This panel closes the rear of a water-cooled plasma unit and lets power and water in. Datum: middle of the bottom edge of its outside face; y positive towards the water side, z up.

The case is 241 mm wide and 267 high, and the cover's seam lies 37 mm forward of the outside face. The base has an upright flange against the panel's inside, with M3 nuts at z 11, y 0 and ±103, and side rails, 237 over their outsides, with M3 nuts 19 mm forward at z 24. Higher up, a 2 mm hoop lies inside the panel's top and side flanges, is spot-welded to the side ones and reaches under the cover, which is screwed to it.

Two water bosses, 21 mm in diameter, come through at z 33.3, y 48.6 and 87.7. The mains inlet's flange, 44 wide and 113 high, is centred at y −67.4, z 83.3. It seats on a separate 76 × 124 plate behind the panel. An M5 earth stud is welded to the panel's inside at y −10, z 60, for the lead that bonds it to the base.

Indoor use, air to 40 °C, 1,000 a year.

The panel has to be wall and end cap at once, so I fold it from one piece of 2 mm 5052: a back with flanges 37 mm deep on top and on both sides. Laser and brake make it without special tools, and it is powder coated after welding, with the earth stud's flange masked so that the lug seats on bare metal.

The two top corners keep an open bend relief, and the top flange ends 0.2 mm short of the sides, so the three bends do not collide.

The inlet's window is 50 × 119 mm, 3 mm clear of the flange all round, and the sheet's own thickness sets its seat 2 mm back. The window's corners have 8 mm radius. Water holes of 22 mm leave 0.5 mm round each boss. Five countersunk holes, three in the back and one in each side, take M3 screws flush with the outside.

The part in CadQuery (millimetres):

```python
"""Rear panel. Its outside face lies at x = 202.5, and x points out of the case; y and z are the brief's."""

import cadquery as cq

LENGTH, WIDTH, HEIGHT = 438, 241, 267
FRONT = -235.5
REAR = FRONT + LENGTH
HALF = WIDTH / 2
REAR_CAP = 37
REAR_SEAM = REAR - REAR_CAP
T, BEND_R, CORNER_GAP = 2, 2, 0.2  # sheet and its inside radius
OUTER_R = BEND_R + T
LOW_ROW = 24
END_ROW = 11
END_PITCH = 103
REAR_SCREW_X = REAR - 19
SINK_D, SINK_HOLE = 6.3, 3.7
PORT_Z, RETURN_Y, PORT_PITCH, PORT_HOLE = 33.3, HALF - 32.8, 39.1, 22
SUPPLY_Y = RETURN_Y - PORT_PITCH
PLUG_Y = 53.1 - HALF
PLUG_Z = 83.3
PLUG_WINDOW = (50, 119)
REAR_SCREWS = [(k * END_PITCH, END_ROW) for k in (-1, 0, 1)]

flat = HEIGHT - OUTER_R
wall = REAR_CAP - OUTER_R
inner_width = WIDTH - 2 * OUTER_R


def block(length, width, height, y=0, z=0):
    """A box that starts at the seam, centred on y."""
    return cq.Workplane("XY", origin=(REAR_SEAM, y, z)).box(
        length, width, height, centered=(False, True, False)
    )


# rear sheet with its side flanges
panel = (
    block(REAR_CAP, WIDTH, flat)
    .edges("|Z and >X")
    .fillet(OUTER_R)
    .cut(block(REAR_CAP - T, WIDTH - 2 * T, flat).edges("|Z and >X").fillet(BEND_R))
)

# top flange; its wall runs on past the bend
top = (
    block(REAR_CAP, inner_width, HEIGHT)
    .edges(">X and >Z")
    .fillet(OUTER_R)
    .cut(block(REAR_CAP - T, inner_width, HEIGHT - T).edges(">X and >Z").fillet(BEND_R))
)
panel = panel.union(top).union(
    block(wall, inner_width + 2 * (BEND_R - CORNER_GAP), T, z=HEIGHT - T)
)

for s in (-1, 1):  # a bend relief stays open in each top corner
    panel = panel.union(block(wall, T, OUTER_R, y=s * (HALF - T / 2), z=flat))

window = (
    cq.Workplane("XY", origin=(REAR - T / 2, PLUG_Y, PLUG_Z))
    .box(T, *PLUG_WINDOW)
    .edges("|X")
    .fillet(8)
)
ports = (
    cq.Workplane("YZ", origin=(REAR, 0, 0))
    .pushPoints([(y, PORT_Z) for y in (SUPPLY_Y, RETURN_Y)])
    .circle(PORT_HOLE / 2)
    .extrude(-T)
)
panel = panel.cut(window).cut(ports)

panel = (
    panel.copyWorkplane(cq.Workplane("YZ", origin=(REAR, 0, 0)))
    .pushPoints(REAR_SCREWS)
    .cskHole(SINK_HOLE, SINK_D, 90, depth=T)
)
for plane, y in (("XZ", -HALF), ("ZX", HALF)):
    panel = (
        panel.copyWorkplane(cq.Workplane(plane, origin=(REAR_SCREW_X, y, LOW_ROW)))
        .pushPoints([(0, 0)])
        .cskHole(SINK_HOLE, SINK_D, 90, depth=T)
    )

result = panel
```
